Design the catch that keeps a folded drone arm against the frame on the road. The arm's own hinge carries its weight; the catch only stops it from swinging out and rattling. The operator pushes the arm in and pulls it out by hand, sideways.

Datum: the outer face of the frame's side tube, at mid-height of the tube.

- Side tube: 30 mm thick, with two 5.5 mm cross holes, 23 mm above and below the datum.
- Arm: a 50 mm carbon tube. Folded, its centre lies 101.3 mm outboard and 52.6 mm above the datum, and it crosses the catch nearly square. The two front arms lie as far below the datum, and their catches are fitted upside down.
- Two bought rubber bumpers touch the arm: 14 mm across, 8 mm high, with a push-in stem for a 4 mm hole in a 3.5 mm wall.

Outdoors, with spray residue. Four a drone, 120,000 a year.

The arm arrives sideways, so the clip is a jaw that opens outboard. Its walls stand 61.5 mm apart. With an 8 mm bumper on each, 45.5 mm is left for a 50 mm tube, so each bumper gives about 2.3 mm as the arm passes. The bumpers stand 15 mm outboard of the tube's centre and keep it in a 45° V, which has 0.2 mm of play. They take up that play: once the arm is seated, each stays squeezed by about 0.5 mm. At 17 mm their inner edges, rounded by 1 mm, would stand just over 25 mm from the tube's centre and no longer press on it, so it could still rattle.

Glass-filled nylon is stiff enough for the 100 mm reach. The jaw is 3.5 mm thick, to suit the bumper stems, and 16 mm wide. A 4 mm web in the middle plane braces it back to a 4.5 mm foot and forms the V. Everything draws from that plane, so the clip is moulded flat in a plain two-part tool. The bolt and bumper holes run across the draw and are drilled afterwards.

The part in CadQuery (millimetres):

```python
"""Arm clip. The origin is the datum, in the clip's middle plane; x runs outboard, y up and z along the frame."""

import math
import cadquery as cq

SIDES = (1, -1)
X, Y, Z = cq.Vector(1, 0, 0), cq.Vector(0, 1, 0), cq.Vector(0, 0, 1)
FRAME_SLOPE = 16
HINGE_X, HINGE_Y, HINGE_RISE = 237, 276, 69
HINGE_LEAN = 6
SIDE_X = 170
SIDE_W = 30
BOLT_RISE = 23
ARM_SWEEP = 36
ARM_FOLD = 128
TUBE_D = 50
PIVOT_OFF = 34
CLIP_Y, CLIP_W, JAW_T, JAW_RIB, JAW_GAP, JAW_BACK = -116, 16, 3.5, 12, 61.5, 40
BUMPER_AT = 15


def cos(degrees):
    return math.cos(math.radians(degrees))


def tan(degrees):
    return math.tan(math.radians(degrees))


def point(place, *at):
    return cq.Vector(*(place * cq.Location(cq.Vector(*at))).toTuple()[0])


def rect(x0, x1, y0, y1, r=0):
    return [(x0, y0, r), (x1, y0, r), (x1, y1, r), (x0, y1, r)]


def corners(points):
    """Each corner with its radius and the unit ways to the corner before and after it."""
    spots = [cq.Vector(p[0], p[1], 0) for p in points]
    for k, p in enumerate(points):
        yield spots[k], p[2] if len(p) > 2 else 0, (spots[k - 1] - spots[k]).normalized(), (spots[(k + 1) % len(spots)] - spots[k]).normalized()


def outline(points, z=0):
    """A closed wire through corners (x, y) or (x, y, radius)."""
    sketch = cq.Workplane("XY", origin=(0, 0, z))
    for k, (at, r, back, on) in enumerate(corners(points)):
        half = math.acos(max(-1, back.dot(on))) / 2
        start = at + back * (r / math.tan(half)) if r else at
        sketch = sketch.lineTo(start.x, start.y) if k else sketch.moveTo(start.x, start.y)
        if r:
            middle = at + (back + on).normalized() * (r / math.sin(half) - r)
            end = at + on * (r / math.tan(half))
            sketch = sketch.threePointArc((middle.x, middle.y), (end.x, end.y))
    return sketch.close().val()


def inset(points, by):
    """The same corners, with every side moved inward."""
    sense = math.copysign(1, sum(a[0] * b[1] - a[1] * b[0] for a, b in zip(points, points[1:] + points[:1])))
    moved = []
    for at, r, back, on in corners(points):
        turn = on.cross(back).z * sense
        to = at + (back + on) * (by / turn)
        moved.append((to.x, to.y, max(r - math.copysign(1, turn) * by, 0.2) if r else 0))
    return moved


def pad(points, height, draft):
    """An extrusion that narrows by its draft."""
    top = inset(points, abs(height) * tan(draft))
    return cq.Workplane(obj=cq.Solid.makeLoft([outline(points), outline(top, height)], True))


def drill(at, along, d, depth):
    """A cutter with the drill's point."""
    r = d / 2
    return (
        cq.Workplane(cq.Plane(origin=at, xDir=along, normal=Z))
        .polyline([(0, 0), (0, r), (depth, r), (depth + 0.6 * r, 0)])
        .close()
        .revolve(360, (0, 0), (1, 0))
    )


BEAM = cq.Location((0, -HINGE_Y, HINGE_RISE), (1, 0, 0), HINGE_LEAN)
STATION = cq.Location((HINGE_X, 0, 0), (0, 0, 1), -ARM_SWEEP)
SIDE_OUT = SIDE_X + SIDE_W / 2

FOLDED = BEAM * STATION * cq.Location((0, PIVOT_OFF, 0), (0, 0, 1), ARM_FOLD) * cq.Location((0, -PIVOT_OFF, 0))
CLIP = cq.Location((SIDE_OUT, CLIP_Y, -CLIP_Y * tan(FRAME_SLOPE)), (1, 0, 0), 90)
FOLDED_AT = point(FOLDED, 0, 0, 0)
CLIP_SEAT = point(CLIP.inverse * FOLDED, (CLIP_Y - FOLDED_AT.y) / (point(FOLDED, 1, 0, 0) - FOLDED_AT).y, 0, 0)


def arm_clip_moulding():
    """A ribbed jaw: the folded arm squeezes past two rubber bumpers, and they keep it in a V seat."""
    x, y, h = CLIP_SEAT.x, CLIP_SEAT.y, JAW_GAP / 2
    back, seat = h + JAW_T + JAW_RIB, (TUBE_D / 2 + 0.2) / cos(45)
    jaw = lambda out: [(x + 24, y + h + out), (x - 8, y + h + out, 10), (x - 24, y + h + 4 + out, 10), (JAW_BACK - out, y + h + 4 + out, 28 + out), (JAW_BACK - out, y - h - out, 20 + out), (x + 24, y - h - out)]
    vee = lambda up: [(x + 10, y + up * (h + 2)), (x + h + 2 - seat, y + up * (h + 2)), (x - 22, y + up * (seat - 22), 2), (x - 31, y + up * (h + 4) + 2)]
    rib = [(2, -12), (x - 10, y - back + 2, 20), *vee(-1), (JAW_BACK - 2, y - h - 2, 22), (JAW_BACK - 2, y + h + 6, 30), *vee(1)[::-1],
           (x - 16, y + back + 4, 20), (24, y + back + 4, 42), (24, 8, 6), (2, 8)]
    clip = cq.Workplane("XY")
    for side in SIDES:
        clip = (
            clip.union(pad(rect(0, 4.5, -32, 32, 1), side * CLIP_W / 2, 0.6))
            .union(pad(jaw(0) + jaw(JAW_T)[::-1], side * CLIP_W / 2, 0.6))
            .union(pad(rib, side * 2, 2))
        )
    return clip


piece = arm_clip_moulding()
for side in SIDES:
    bumper = (CLIP_SEAT.x + BUMPER_AT, CLIP_SEAT.y + side * (JAW_GAP / 2 + JAW_T), 0)
    piece = piece.cut(drill((0, side * BOLT_RISE, 0), X, 5.5, 5)).cut(drill(bumper, Y * -side, 4, JAW_T + 1))

result = piece
```
